Outer link of a SCARA arm, 150 a year, IP64. Datum: elbow axis, x toward the quill at x 350, z up from the elbow's lower face.

- Elbow drive, from below: rim Ø134 seating at z 46, spigot Ø112 above, twelve M5 on Ø123. A dam Ø137 on the link below reaches z 4. The drive's grease plug is reached from the +y side, by a Ø15 hole at z 38.
- Spline nut: seat z 1, body Ø56, flange Ø72, six M4 on Ø64; wiper Ø33 x 5 below.
- Screw nut housing: seat z 84, pilot Ø75, rim Ø92, six M4 on Ø84.
- Motor plates 64 x 98: x 112.6, z 53 and x 224, z 75; M5 at ±21, ±41, M4 at y ±40.
- Conduit support: M5 at x 68, y 0 and ±40, z 64.
- Earth wire: M5 on bare metal at x 46, y -52, z 64.
- Hood: six M6 from the sides, z 103.
- Elbow stop: radii 73 to 83.5, up to z 11, 180 N·m. At zero, a pointed Ø4 gauge pin through it meets the barrel at z 5.
- Accessory threads both sides, in faces at y ±70; at x 229 they are in a block 8 mm thick, held by two M4.

The quill brings up to 660 N sideways and 170 N·m.

Everything hangs in or on this link, so I make it an open tray: a sand casting in A356-T6, parted along its middle, with one core. The plan tapers from Ø142 at the elbow to Ø112 at the nose, with 5 mm walls. The barrel keeps 4 mm round the drive's bore, less the shallow recess in each side, and 2 mm round the dam. A ledge 18 mm thick takes the drive's screws, and shelves 14 mm thick carry the motor plates.

Both nut seats and the wiper's bore are cut from above in one set-up, because the quill runs through all three. The 83 mm between the seats leaves room for both belts. The nose hangs 38 mm below the elbow's face to enclose the spline nut.

A 22 mm lip above the rim centres the hood and takes its screws. A keel in front of the barrel, 20 mm wide where the stop meets it, sees 180 N·m / 78 mm = 2.3 kN. Barrel and keel are milled there. Each side gets two accessory bosses with tapped holes.

CAD program (FreeCAD, mm):

```python
"""Outer arm. The elbow's axis is at x = 0, y = 0, but its lower face, the brief's z 0, lies at z = 371 here."""

import math
import FreeCAD as App
import Part
from FreeCAD import Vector

LINK = 350  # shoulder to elbow, and elbow to quill
JOINT_GAP = 1
DAM_H, DAM_GAP = 5, 0.5  # at each joint a dam rises into the link above: a grease-packed labyrinth in front of the gearbox's lip seal, in which nothing rubs
ELBOW_DAM_D = 137
LEAD_IN = 0.5  # chamfer at seats, pilots and shaft ends
PITCH = {3: 0.5, 4: 0.7, 5: 0.8, 6: 1, 8: 1.25}  # metric coarse
TRACK_BLEND = 2.2
MARK_LENGTH, MARK_W = 10, 0.8  # engraved zero marks
GAUGE_D = 4
ARM_GAUGE_DEPTH = 0.4  # the barrel's seat stays blind in the skirt that covers the dam
PORT_HOLE_D = 15
EARTH_SPOT_W, EARTH_SPOT_L = 12, 16  # bare seat of an earth wire's terminal
CASE_PCD = 123
CASE_SCREWS = 12
ADAPTER_FLANGE_T = 24
ADAPTER_PILOT_D = 112
PORT_Z = -16
ORING_LEAD, ORING_LEAD_ANGLE = 1, 20  # ISO 3601-2: the mouth of each bore is 1 wider than its ring on the groove's root
ORING_LEAD_L = ORING_LEAD / math.tan(math.radians(ORING_LEAD_ANGLE))
DRIVE_SINK, DRIVE_BORE_D, LEDGE_T = 22, 134, 18  # the case's seat lies so deep in the base and in the outer arm
INNER_TOP = 370
LUG_H = 12
OUTER_BOTTOM, OUTER_BELLY, OUTER_RIM = INNER_TOP + JOINT_GAP, 387, 461
BARREL_R, NOSE_R, NOSE_Z, NOSE_TIP_R = 71, 56, 333, 35
TAPER = math.asin((BARREL_R - NOSE_R) / LINK)
OUTER_WALL, LIP_TOP, LIP_INSET = 5, 483, (4, 8.2)
LIP_SHORT, LIP_LEAD_IN = 1.5, 1.5  # the moulded hood has 1 of play at the sides and 2.5 at each end
SCOOP_X, SCOOP_R, SCOOP_DEPTH, SCOOP_TOP, SCOOP_BLEND = 168, 900, 12, 408, 8
BELLY_DRAFT = 1.2  # degrees, from the parting
RAMP_X, KEEL_HALF, KEEL_END, SKEG_X, SKEG_R = (104, 302), 7, 180, 270, 5
KEEL_STOP_HALF, KEEL_STOP_END = 10, 85  # the keel is thicker where the elbow's lug meets it
PAD_X, PAD_Z, PAD_Y, PAD_LONG, PAD_WIDE, PAD_ARM, PAD_PITCH = (100, 229), 430, 70, 44, 22, 13, 15
BLOCK_T = 8
RECESS_X, RECESS_Z, RECESS_H, RECESS_R, RECESS_DEPTH = ((-40, 100), (305, 385)), 427, 42, 8, 1.3
RECESS_FADE = 1  # degrees; the rear recess runs out toward the pad
HOOD_SCREW_X, HOOD_SCREW_Z = (88, 182, 276), 474
ELBOW_SEAT = OUTER_BOTTOM + DRIVE_SINK
DECK_Z, DECK_FRONT, SEAT_STEP = ELBOW_SEAT + ADAPTER_FLANGE_T + LEDGE_T, 76, 2  # seats are milled 2 into the casting
ARM_EARTH_AT = (46, -52)
NUT_BODY_D = 56
NUT_FLANGE_D = 72
NUT_PCD = 64
SPLINE_SEAT = 372
WIPER_D = 33
NOSE_HOLE_D = 27
NOSE_LIP = 2
NOSE_FLOOR = 340
HOUSING_D = 92
HOUSING_SEAT = 455
HOUSING_PILOT_D = 75
HOUSING_PCD = 84
HOUSING_RING_T = 14
ROLL_BELT = dict(pitch=5, teeth=130, driver=30, driven=40)  # HTD 5M
LIFT_BELT = dict(pitch=3, teeth=144, driver=60, driven=60)  # HTD 3M
PLATE_W = 98
PLATE_SCREWS = [(x, y) for x in (-21, 21) for y in (-41, 41)]
CAM_Y = 40
ROLL_PLATE_Z, LIFT_PLATE_Z, SHELF_Y, SHELF_T, SHELF_L = 424, 446, 35, 14, 56
SUPPORT_X = 57
SUPPORT_W = 102
SUPPORT_SCREWS = [(68, y) for y in (-40, 0, 40)]


def belt_span(belt):
    """Distance between the axes of a belt's two pulleys."""
    r1, r2 = (belt[n] * belt["pitch"] / (2 * math.pi) for n in ("driver", "driven"))
    straight = belt["teeth"] * belt["pitch"] - math.pi * (r1 + r2)
    return (straight + math.sqrt(straight**2 - 8 * (r2 - r1) ** 2)) / 4


ROLL_X, LIFT_X = LINK - belt_span(ROLL_BELT), LINK - belt_span(LIFT_BELT)


def polar(r, angle):
    return r * math.cos(math.radians(angle)), r * math.sin(math.radians(angle))


def circle_of(pcd, count, start=0):
    """Places on a bolt circle."""
    return [polar(pcd / 2, start + 360 * k / count) for k in range(count)]


def on(z, points):
    return [Vector(x, y, z) for x, y in points]


def placed(shape, place):
    return shape.transformed(place.toMatrix())


def up(height):
    return Vector(0, 0, height)


def outline(*arcs):
    """A face on z = 0 within arcs of (x, y, radius, start, end) and the lines between them; radius 0 is a sharp corner."""
    edges = []
    for (x, y, r, start, end), (x2, y2, r2, start2, _) in zip(arcs, arcs[1:] + arcs[:1]):
        if r:
            edges.append(Part.makeCircle(r, Vector(x, y, 0), Vector(0, 0, 1), min(start, end), max(start, end)))
        here = Vector(x, y, 0) + Vector(*polar(r, end), 0)
        there = Vector(x2, y2, 0) + Vector(*polar(r2, start2), 0)
        if here.distanceToPoint(there) > 1e-6:
            edges.append(Part.makeLine(here, there))
    return Part.Face(Part.Wire(edges))


def rounded_rectangle(length, width, r):
    """A face on z = 0, centred on the origin."""
    x, y = length / 2 - r, width / 2 - r
    return outline((x, y, r, 0, 90), (-x, y, r, 90, 180), (-x, -y, r, 180, 270), (x, -y, r, 270, 360))


def turned(*points):
    """The solid of revolution about Z of a profile of (radius, z) points."""
    profile = Part.makePolygon([Vector(r, 0, z) for r, z in (*points, points[0])])
    return Part.Face(profile).revolve(Vector(0, 0, 0), Vector(0, 0, 1), 360)


def stepped_bore(*steps):
    """A bore from z = 0 down, as (diameter, depth) steps, each with its lead-in."""
    points, top = [(0, 0)], 0
    for d, depth in steps:
        points += [(d / 2 + LEAD_IN, -top), (d / 2, -top - LEAD_IN), (d / 2, -depth)]
        top = depth
    return turned(*points, (0, -top))


def drill_depth(d, depth):
    """How deep the tap drill goes under a thread of that depth."""
    return depth + 3 * PITCH[d]


def tapped(d, depth):
    """A blind tapped hole from z = 0 down: the thread, the tap drill's run-on and its point."""
    core, end = (d - PITCH[d]) / 2, drill_depth(d, depth)
    return turned((0, 0), (d / 2, 0), (d / 2, -depth), (core, -depth), (core, -end), (0, -end - core * math.tan(math.radians(20))))


def through(d, depth):
    """A plain or tapped hole from z = 0 down, right through."""
    return turned((0, 0), (d / 2, 0), (d / 2, -depth), (0, -depth))


def hull(r1, r2, length=LINK):
    """Two round ends, at x = 0 and x = length, and their tangents."""
    a = 90 - math.degrees(math.asin((r1 - r2) / length))
    return outline((0, 0, r1, a, 360 - a), (length, 0, r2, -a, a))


def span(ends):
    """Middle and length of a pair of ends."""
    return (ends[0] + ends[1]) / 2, ends[1] - ends[0]


def zero_mark():
    """An engraved vee along Y, cut into z = 0."""
    vee = [(-MARK_W, MARK_W / 2), (0, -MARK_W / 2), (MARK_W, MARK_W / 2), (-MARK_W, MARK_W / 2)]
    return Part.Face(Part.makePolygon([Vector(x, 0, z) for x, z in vee])).extrude(Vector(0, MARK_LENGTH, 0))


def gauge_seat(depth):
    """A drilled seat from z = 0 down, whose cone centres the gauge pin."""
    r = GAUGE_D / 2
    return turned((0, 1), (r, 1), (r, -depth), (0, -depth - r * math.tan(math.radians(20))))


def earth_seat():
    """The flat that is milled for a ring terminal, on z = 0; the terminal points along -X."""
    r = EARTH_SPOT_W / 2
    return outline((-EARTH_SPOT_L, 0, r, 90, 270), (0, 0, r, -90, 90)).extrude(up(SEAT_STEP))


def side_y(x):
    """Half the outer arm's width at x."""
    return (BARREL_R - x * math.sin(TAPER)) / math.cos(TAPER)


def flank(x, z, side, inset=0):
    """A place on the outer arm's flat side: z points out of it and y up; side -1 is the near one."""
    normal = Vector(math.sin(TAPER), side * math.cos(TAPER), 0)
    turn = App.Rotation(Vector(0, 0, 1).cross(normal), Vector(0, 0, 1), normal, "ZXY")
    return App.Placement(Vector(x, side * side_y(x), z) - normal * inset, turn)


def barrel_track():
    """The barrel's round, and the keel that is blended into it."""
    r, y = BARREL_R + TRACK_BLEND, KEEL_STOP_HALF + TRACK_BLEND
    a = math.degrees(math.asin(y / r))
    x = polar(r, a)[0]
    half = [(KEEL_STOP_END, KEEL_STOP_HALF), (RAMP_X[0], KEEL_HALF), (KEEL_END, KEEL_HALF)]
    return outline(
        (0, 0, BARREL_R, a, 360 - a),
        (x, -y, TRACK_BLEND, 180 - a, 90),
        *[(px, -py, 0, 0, 0) for px, py in half],
        *[(px, py, 0, 0, 0) for px, py in half[::-1]],
        (x, y, TRACK_BLEND, 270, 180 + a),
    )


def cross_plan():
    """The outline of an accessory pad."""
    arm_r, corner, blend = PAD_ARM / 2, 2, 2.2
    x, y = PAD_WIDE / 2 - corner, arm_r - corner
    b, end = arm_r + blend, PAD_LONG / 2 - arm_r
    return outline(
        (x, y, corner, 0, 90),
        (b, b, blend, 270, 180),
        (0, end, arm_r, 0, 180),
        (-b, b, blend, 0, -90),
        (-x, y, corner, 90, 180),
        (-x, -y, corner, 180, 270),
        (-b, -b, blend, 90, 0),
        (0, -end, arm_r, 180, 360),
        (b, -b, blend, 180, 90),
        (x, -y, corner, 270, 360),
    )


def outer_body(inset=0):
    """The outer arm's tray, with its scooped flanks and the boat under its nose; with an inset, the room inside."""
    belly, rake = OUTER_BELLY + inset, SCOOP_DEPTH / (SCOOP_TOP - OUTER_BELLY)
    body = tray_plan(inset).translated(up(belly - 2)).extrude(up(OUTER_RIM - belly + 2))
    # the belly rises from the middle to both sides
    slope, half = math.tan(math.radians(BELLY_DRAFT)), 100
    low, high = belly - (NOSE_R + 4) * slope, belly + (half - NOSE_R - 4) * slope
    under = [(0, low), (half, high), (half, belly - 5), (-half, belly - 5), (-half, high), (0, low)]
    body = body.cut(Part.Face(Part.makePolygon([Vector(-100, y, z) for y, z in under])).extrude(Vector(600, 0, 0)))
    scoop_r = SCOOP_R + inset * (math.hypot(1, rake) - rake)
    for side in (-1, 1):
        centre = flank(SCOOP_X, belly - 2, side, SCOOP_DEPTH - SCOOP_R).Base
        body = body.cut(Part.makeCone(scoop_r + 2 * rake, scoop_r - 29 * rake, 31, centre))
    if not inset:
        body = body.makeFillet(SCOOP_BLEND, [e for e in body.Edges if isinstance(e.Curve, Part.Hyperbola)])
    boat = [(belly, RAMP_X[0] + 2 * inset, 22 - inset, NOSE_R - 0.5 - inset), (NOSE_Z + inset, RAMP_X[1] + inset, 16 - inset, NOSE_TIP_R - inset)]
    plans = [hull(stern, bow, LINK - x - stern).translated(Vector(x + stern, 0, z)).Wires[0] for z, x, stern, bow in boat]
    return body.fuse(Part.makeLoft(plans, True, True)).removeSplitter()


def outer_skin():
    # the elbow's lug meets this keel
    keel = barrel_track().translated(up(OUTER_BOTTOM)).extrude(up(OUTER_BELLY + 2 - OUTER_BOTTOM))
    skin = outer_body().fuse(keel).removeSplitter()
    skeg = rounded_rectangle(LINK - SKEG_X, 2 * KEEL_HALF, SKEG_R).extrude(up(14))
    skin = skin.fuse(skeg.translated(Vector((SKEG_X + LINK) / 2, 0, NOSE_Z))).removeSplitter()
    for side in (-1, 1):
        for (middle, length), fade, depth in zip(map(span, RECESS_X), (RECESS_FADE, 0), (RECESS_DEPTH - 0.4, RECESS_DEPTH)):
            grow = 3 * math.tan(math.radians(30))
            floor = rounded_rectangle(length, RECESS_H, RECESS_R)
            mouth = rounded_rectangle(length + 2 * grow, RECESS_H + 2 * grow, RECESS_R + grow).translated(up(3))
            recess = Part.makeLoft([floor.Wires[0], mouth.Wires[0]], True, True)
            place = flank(middle, RECESS_Z, side, depth)
            turn = App.Rotation(Vector(0, 0, 1), side * fade) * place.Rotation
            skin = skin.cut(placed(recess, App.Placement(place.Base, turn)))
        for x, y in zip(PAD_X, (PAD_Y, PAD_Y - BLOCK_T)):
            skin = skin.fuse(placed(cross_plan().extrude(up(-6)), pad_face(x, y, side))).removeSplitter()
    return skin


CASE_HOLES = circle_of(CASE_PCD, CASE_SCREWS, 15)
LEDGE_DEPTH = DRIVE_SINK + ADAPTER_FLANGE_T


def drive_seat(mouth):
    """What is bored and tapped for a main drive. z = 0 is the joint's face, and the bore begins at z = mouth; a cone leads each O-ring in."""
    rim, pilot, end = DRIVE_BORE_D / 2, ADAPTER_PILOT_D / 2, -LEDGE_DEPTH - LEDGE_T - SEAT_STEP - 1
    bore = turned((0, mouth), (rim + ORING_LEAD, mouth), (rim, mouth - ORING_LEAD_L), (rim, -LEDGE_DEPTH),
                  (pilot + ORING_LEAD, -LEDGE_DEPTH), (pilot, -LEDGE_DEPTH - ORING_LEAD_L), (pilot, end), (0, end))
    holes = [tapped(5, 12).translated(p) for p in on(-LEDGE_DEPTH, CASE_HOLES)]
    port = Part.makeCylinder(PORT_HOLE_D / 2, 15, Vector(0, -ADAPTER_PILOT_D / 2 - 8, PORT_Z - DRIVE_SINK), Vector(0, -1, 0))
    return bore.multiFuse([*holes, port])


BARREL_FACE = App.Placement(Vector(0, 0, OUTER_BOTTOM), App.Rotation(Vector(1, 0, 0), 180))  # z points out of the arm
NUT_HOLES = circle_of(NUT_PCD, 6, 30)
HOUSING_HOLES = circle_of(HOUSING_PCD, 6, 30)
PLATES = ((ROLL_X, ROLL_PLATE_Z), (LIFT_X, LIFT_PLATE_Z))
CAM_HOLES = [(0, s * CAM_Y) for s in (-1, 1)]
ARM_GAUGE = App.Placement(Vector(-BARREL_R, 0, INNER_TOP + LUG_H / 2), App.Rotation(Vector(0, 1, 0), -90))
PAD_HOLES, BLOCK_SCREWS = [(0, k * PAD_PITCH) for k in (-1, 0, 1)], [(0, s * PAD_PITCH / 2) for s in (-1, 1)]


def pad_face(x, y, side):
    """The face of an accessory pad: z points out, y up."""
    turn = App.Rotation(Vector(-side, 0, 0), Vector(0, 0, 1), Vector(0, side, 0), "ZXY")
    return App.Placement(Vector(x, side * y, PAD_Z), turn)


def tray_plan(inset):
    return hull(BARREL_R - inset, NOSE_R - inset)


def lip_plan():
    inset, taper = LIP_INSET[0], LIP_SHORT * math.sin(TAPER)
    return hull(BARREL_R - inset - taper, NOSE_R - inset + taper, LINK - 2 * LIP_SHORT).translated(Vector(LIP_SHORT, 0, 0))


def outer_room():
    """The cored room of the outer arm, less its deck, shelves, bosses and nut seats."""
    room = outer_body(OUTER_WALL).cut(Part.makeBox(600, 200, 20, Vector(-100, -100, OUTER_RIM - 10)))
    wide = tray_plan(OUTER_WALL).translated(up(OUTER_RIM - 10))
    narrow = tray_plan(LIP_INSET[1]).translated(up(OUTER_RIM - 4))
    room = room.fuse(Part.makeLoft([wide.Wires[0], narrow.Wires[0]], True, True)).removeSplitter()
    room = room.fuse(narrow.extrude(up(LIP_TOP + 14 - OUTER_RIM))).removeSplitter()
    solids = [
        # barrel and deck of the elbow drive
        Part.makeCylinder(BARREL_R + 2, 80, up(DECK_Z + SEAT_STEP - 80)),
        Part.makeBox(DECK_FRONT, 2 * BARREL_R, LEDGE_T, Vector(0, -BARREL_R, DECK_Z + SEAT_STEP - LEDGE_T)),
        # seat of the spline nut
        Part.makeCylinder(NUT_FLANGE_D / 2 + 14, 50, Vector(LINK, 0, SPLINE_SEAT + SEAT_STEP - 50)),
        # ring that carries the screw nut's housing
        Part.makeCylinder(NOSE_R, HOUSING_RING_T + SEAT_STEP, Vector(LINK, 0, HOUSING_SEAT - HOUSING_RING_T)),
    ]
    for side in (-1, 1):
        for x, z in PLATES:
            shelf = rounded_rectangle(SHELF_L, 50, 5).extrude(up(SHELF_T + SEAT_STEP))
            solids.append(shelf.translated(Vector(x, side * (SHELF_Y + 25), z - SHELF_T)))
        for x, z, tall, thick in [*[(x, HOOD_SCREW_Z + 3, 32, 13) for x in HOOD_SCREW_X], (PAD_X[0], PAD_Z, PAD_LONG, 12), (PAD_X[1], PAD_Z, PAD_LONG, 10.5)]:
            solids.append(placed(rounded_rectangle(14, tall, 5).extrude(up(thick)), flank(x, z, side, thick)))
    for solid in solids:
        room = room.cut(solid)
    return room.removeSplitter()


# the lip inside the hood
lip = lip_plan().translated(up(OUTER_RIM)).extrude(up(LIP_TOP - OUTER_RIM))
lip = lip.makeChamfer(LIP_LEAD_IN, [e for e in lip.Edges if e.BoundBox.ZMin > LIP_TOP - 0.01])
arm = outer_skin().fuse(lip).removeSplitter()
arm = arm.cut(outer_room()).removeSplitter()

# room for the dam, and elbow drive
cuts = [
    placed(stepped_bore((ELBOW_DAM_D + 2 * DAM_GAP, DAM_H)), BARREL_FACE),
    placed(drive_seat(-DAM_H), BARREL_FACE),
]
cuts.append(placed(zero_mark(), App.Placement(Vector(0, -BARREL_R, OUTER_BOTTOM), App.Rotation(Vector(1, 0, 0), 90))))
cuts.append(placed(gauge_seat(ARM_GAUGE_DEPTH), ARM_GAUGE))

# bare metal for the earth wire
earth = Vector(*ARM_EARTH_AT, DECK_Z)
cuts += [earth_seat().translated(earth), tapped(5, 11.5).translated(earth)]

# seats of the conduit support and the motor plates
support_l = DECK_FRONT - SUPPORT_X + 10
support = rounded_rectangle(support_l, SUPPORT_W + 8, 6.5).extrude(up(SEAT_STEP + 1))
cuts.append(support.translated(Vector(SUPPORT_X - 2 + support_l / 2, 0, DECK_Z)))
cuts += [tapped(5, 11.5).translated(p) for p in on(DECK_Z, SUPPORT_SCREWS)]
for x, z in PLATES:
    cuts.append(Part.makeBox(SHELF_L + 2, PLATE_W + 2, SEAT_STEP + 1, Vector(x - SHELF_L / 2 - 1, -PLATE_W / 2 - 1, z)))
    for d, holes in ((5, PLATE_SCREWS), (4, CAM_HOLES)):
        cuts += [through(d, SHELF_T + 1).translated(p + Vector(x, 0, 0)) for p in on(z, holes)]

# the quill's bores, all in one line
housing = Vector(LINK, 0, HOUSING_SEAT)
cuts.append(Part.makeCylinder(HOUSING_D / 2 + 1, SEAT_STEP + 1, housing))
cuts.append(stepped_bore((HOUSING_PILOT_D, HOUSING_RING_T + 1)).translated(housing))
cuts += [through(4, HOUSING_RING_T + 1).translated(housing + p) for p in on(0, HOUSING_HOLES)]
nut = Vector(LINK, 0, SPLINE_SEAT)
cuts.append(Part.makeCylinder(NUT_FLANGE_D / 2 + 1, SEAT_STEP + 1, nut))
cuts.append(stepped_bore(*[(d, SPLINE_SEAT - z) for d, z in ((NUT_BODY_D, NOSE_FLOOR), (WIPER_D, NOSE_Z + NOSE_LIP))]).translated(nut))
cuts.append(through(NOSE_HOLE_D, SPLINE_SEAT - NOSE_Z).translated(nut))
cuts += [tapped(4, 11.5).translated(nut + p) for p in on(0, NUT_HOLES)]

for side in (-1, 1):
    cuts += [placed(through(6, 14), flank(x, HOOD_SCREW_Z, side)) for x in HOOD_SCREW_X]
    cuts += [placed(tapped(5, 9).translated(p), pad_face(PAD_X[0], PAD_Y, side)) for p in on(0, PAD_HOLES)]
    cuts += [placed(tapped(4, 7.2).translated(p), pad_face(PAD_X[1], PAD_Y - BLOCK_T, side)) for p in on(0, BLOCK_SCREWS)]

for tool in cuts:
    arm = arm.cut(tool)

result = arm.removeSplitter()
Part.show(result)
```
